- Outer shell of the hinged lid on a robot floor scrubber: covers the tank openings, and carries screen, stop button and cameras.
- Opening it lies in: an ellipse 464 × 528 mm, rising 18° toward the hinge at the back. Datum: the lid's nose, at the front of its foot.
- Touchscreen: glass 256 × 176 × 2 mm, taped in flush; its body behind is 232 × 152 mm.
- Stop button: 22.5 mm panel hole, ring of 70 mm diameter, struck with the palm.
- Depth camera, 90 × 25 mm, looks level forward, 52 mm above the datum. A small camera looks up.
- A pan closes the lid from below, held by five 3.5 mm tapping screws.
- Two steel hinge arms, 4 mm thick, leave at the back, 81 mm either side of the middle; beside each, at 75 mm, stands a fixed hinge ear 6 mm thick. The lid opens 70°.
- Splashes, disinfectant wipes. 3,000 a year.

The level camera sets the height at the front: the nose rises 105 mm, which leaves wall above and below a window 44 mm high. Toward the hinge the lid thins to about 62 mm, so its top slopes by only 14.5°. The foot is 458 × 522 mm, with 3 mm of gap in the opening.

The screen lies in a pocket 2 mm deep. The aperture inside it is 240 × 160 mm, so the body passes and the glass has 8 mm of ledge for its tape. The stop button stands behind the screen, its ring 17 mm clear of the glass, in the full 3.5 mm wall.

PC-ABS takes a palm's blow on the button better than plain ABS. Five bosses inside receive the pan's screws, and two notches in the rear edge let the hinge arms out.

The tool opens upward, with one slide for the camera's window. The plastic enters where the stop button's hole is made afterwards, so no gate mark stays on the top.

Left open, the front window and the 16 mm hole over the upward camera would let splashes reach the electronics, so each has a pane of 1 mm clear polycarbonate. The window's is bent to the wall and taped inside with 8 mm of lap all round; it clears the depth camera by about 3 mm. The hole's measures 83 × 23 mm, with corners of 10.5 mm radius, and is taped into a recess of 84 × 24 mm, 1.5 mm deep. A recess 76 mm long would leave the tape only 1.5 mm of ledge at the end by the hole; this one leaves at least 2.7 mm all round. The upward camera is packed 2 mm lower, as its lens would otherwise stand where the pane lies.

CAD program (CadQuery, mm):

```python
"""Lid.

The origin is on the floor under the middle of the robot's drive axle; z is up, the front is -y.
The brief's datum, the lid's nose, is at (0, -308, 840).
"""

import math
import cadquery as cq

SIDES = (1, -1)  # left, right
WALL = 3.5
LID_FOOT, LID_FOOT_SIZE = cq.Plane(cq.Location((0, -308, 840), (18, 0, 0))), (229, 261)  # from the nose: half width, half length
LID_TOP, LID_TOP_SIZE = cq.Plane(cq.Location((0, -295, 945), (14.5, 0, 0))), (212, 236)
LID_EDGE_R = 18
SCREEN_W, SCREEN_L, SCREEN_V, GLASS_T = 256, 176, 227, 2
STOP_V, TOP_CAMERA_U, TOP_CAMERA_V = 367, -28, 88  # up the lid's top from its nose
PANEL_HOLE = 22.5  # IEC 60947-5-1
LID_WINDOW = [(54, 870, 22), (58, 914, 8)]
PAN_SCREWS = [(120, -215, 945), (-120, -215, 945), (180, -50, 988), (-180, -50, 988), (0, 135, 1036)]
HINGE_X = 78


def drafted(start, length, d, degrees):
    """An upright cone from a point."""
    return cq.Solid.makeCone(d / 2, d / 2 + length * math.tan(math.radians(degrees)), length, cq.Vector(*start), cq.Vector(0, 0, 1))


def trapezoid(grow):
    """The front window's outline (x, z), grown by so much."""
    (x0, z0, r0), (x1, z1, r1) = LID_WINDOW
    x0, z0, x1, z1 = x0 + grow, z0 - grow, x1 + grow, z1 + grow
    return (
        cq.Sketch()
        .polygon([(x0, z0), (x1, z1), (-x1, z1), (-x0, z0), (x0, z0)])
        .vertices("<Y")
        .fillet(r0 + grow)
        .reset()
        .vertices(">Y")
        .fillet(r1 + grow)
        .reset()
    )


def oval(plane, offset, size, grow):
    return (
        cq.Workplane(plane)
        .workplane(offset=offset)
        .center(0, size[1])
        .ellipse(size[0] + grow, size[1] + grow)
        .val()
    )


def lid_body(inset=0):
    foot = oval(LID_FOOT, -inset / 10, LID_FOOT_SIZE, -inset)
    top = oval(LID_TOP, -inset, LID_TOP_SIZE, -0.8 * inset)
    dome = cq.Workplane(obj=cq.Solid.makeLoft([foot, top], True))
    return dome.faces(">Z").edges().fillet(LID_EDGE_R - inset)


def lid_window():
    """A cutter that widens outward."""
    depth = 90
    grown = trapezoid(depth * math.tan(math.radians(1.5)))
    return (
        cq.Workplane("XZ", origin=(0, -275, 0))
        .placeSketch(trapezoid(0), grown.moved(cq.Location(cq.Vector(0, 0, depth))))
        .loft(ruled=True)
    )


def sunk(outline, depth):
    """A cutter going straight up from an outline sunk into the lid's top."""
    wire = outline.val().translate(LID_TOP.zDir * -depth)
    return cq.Workplane(obj=cq.Solid.extrudeLinear(cq.Face.makeFromWires(wire), cq.Vector(0, 0, 20)))


def rounded(v, width, length, radius):
    """A rounded rectangle on the lid's top, centred at v."""
    return cq.Workplane(LID_TOP).center(0, v).rect(width - 2 * radius, length - 2 * radius).offset2D(radius)


def glass(grow):
    return rounded(SCREEN_V, SCREEN_W + 2 * grow, SCREEN_L + 2 * grow, 6)


cavity = lid_body(WALL)
for p in PAN_SCREWS:
    cavity = cavity.cut(cq.Workplane(obj=drafted(p, 30, 7.5, 0.8)))  # bosses
lid = lid_body().cut(cavity)
for p in PAN_SCREWS:
    lid = lid.cut(cq.Workplane(obj=drafted(p, 17, 2.8, -0.6)))

# pocket for the screen's glass, and recess for the upward camera's pane
lid = lid.cut(sunk(glass(1), GLASS_T)).cut(sunk(rounded(TOP_CAMERA_V, 84, 24, 11), 1.5))
lid = lid.cut(sunk(glass(-8), WALL + 1))
lid = lid.cut(sunk(cq.Workplane(LID_TOP).center(TOP_CAMERA_U, TOP_CAMERA_V).circle(8), WALL + 1))

lid = lid.cut(lid_window())  # its pane is taped inside
lid = lid.cut(cq.Workplane(LID_TOP).center(0, STOP_V).circle(PANEL_HOLE / 2).extrude(13, both=True))

grow = 70 * math.tan(math.radians(1))
for side in SIDES:  # the hinge arms leave here
    lid = lid.cut(
        cq.Workplane("XY", origin=(side * HINGE_X, 176.5, 980))
        .rect(16, 47)
        .workplane(offset=70)
        .center(0, -grow / 2)
        .rect(16 + 2 * grow, 47 + grow)
        .loft(ruled=True)
    )

result = lid
```
